- Holds a guard rail beside the iron top of a cook stove; four are used on each, so 8,000 a year.
- Datum: the axis of the rail, a 20 mm steel tube running level from front to back.
- The top's edge is 52.5 mm inboard of the axis.
- Under the top is a flat boss, 23 mm across, with a 6.6 mm hole. Its face is 5 mm below the axis, and its centre is 75 mm inboard and 20 mm along the tube from the point to be held.
- The stove's wall is 100 mm inboard.
- Worst load: 340 N downward on the tube at a front bracket, when someone leans on a front corner with 250 N. The corner is 160 mm ahead of that bracket, and the next bracket is 440 mm behind it: 250 x 600 / 440.
- Warm, greasy kitchen air; in plain view, beside bright metalwork.

The bracket must drop under the top's edge, reach out 75 mm and come up round the tube. I cut it from 5 mm S235 plate, which welds and chromes well, and fold it once. The upright plate carries a 28 mm eye with a 20.4 mm bore, into which the tube is welded. The folded foot, 36 mm wide, lies under the boss and takes one M6 screw.

The arm is about 13.6 mm deep at its narrowest, beside the foot: 340 x 50 / 155 mm³ = 110 MPa. The foot is twisted too, because the screw sits 20 mm to the side of the upright: 340 x 75 / (0.3 x 36 x 5²) = 94 MPa in shear. Both are inside what the steel bears, 235 MPa in tension and about 136 MPa in shear. The bend's inner radius equals the plate's thickness.

CAD program (FreeCAD, mm):

```python
"""Rail bracket."""

import math

import FreeCAD as App
import Part
from FreeCAD import Vector

TOP_Z = 685
M6_HOLE = 6.6
TOP_H = 16
WALL_TOP = TOP_Z - TOP_H
RAIL_D = 20
RAIL_X = 495
RAIL_Z = 674
BRACKET_T = 5
EYE_D = 28
BRACKET_X = 420
BRACKET_FOOT = 36
BRACKET_REACH = 20
WELD_PLAY = 0.4

foot, top, half = BRACKET_X - RAIL_X, WALL_TOP - RAIL_Z, BRACKET_FOOT / 2
root = top - 2 * BRACKET_T - 2

outline = [(0, 7), (foot + half + 8, root + 8), (foot + half + 4, root), (foot - half, root), (foot - half, root - 12),
           (foot + half, root - 17), (0, -7), (0, 7)]
web = Part.Face(Part.makePolygon([Vector(x, -BRACKET_T / 2, z) for x, z in outline])).extrude(Vector(0, BRACKET_T, 0))
eye = Part.makeCylinder(EYE_D / 2, BRACKET_T, Vector(0, -BRACKET_T / 2, 0), Vector(0, 1, 0))
bore = Part.makeCylinder((RAIL_D + WELD_PLAY) / 2, 2 * BRACKET_T, Vector(0, -BRACKET_T, 0), Vector(0, 1, 0))


def at(y, z):
    return Vector(foot - half, y, z)


# both radii of the bend share one centre
bend_y, bend_z = -1.5 * BRACKET_T, top - 2 * BRACKET_T
diag = BRACKET_T * math.sqrt(0.5)

p1 = at(BRACKET_T / 2, root)
p2 = at(BRACKET_T / 2, bend_z)
p3 = at(bend_y, top)
p4 = at(-BRACKET_REACH - 12, top)
p5 = at(-BRACKET_REACH - 12, top - BRACKET_T)
p6 = at(bend_y, top - BRACKET_T)
p7 = at(-BRACKET_T / 2, bend_z)
p8 = at(-BRACKET_T / 2, root)

profile = Part.Wire([
    Part.LineSegment(p1, p2).toShape(),
    Part.Arc(p2, at(bend_y + 2 * diag, bend_z + 2 * diag), p3).toShape(),
    Part.LineSegment(p3, p4).toShape(),
    Part.LineSegment(p4, p5).toShape(),
    Part.LineSegment(p5, p6).toShape(),
    Part.Arc(p6, at(bend_y + diag, bend_z + diag), p7).toShape(),
    Part.LineSegment(p7, p8).toShape(),
    Part.LineSegment(p8, p1).toShape(),
])
flange = Part.Face(profile).extrude(Vector(BRACKET_FOOT, 0, 0))
flange = flange.cut(Part.makeCylinder(M6_HOLE / 2, BRACKET_T + 2, Vector(foot, -BRACKET_REACH, top - BRACKET_T - 1)))

result = web.fuse(eye).cut(bore).fuse(flange).removeSplitter()
Part.show(result)
```
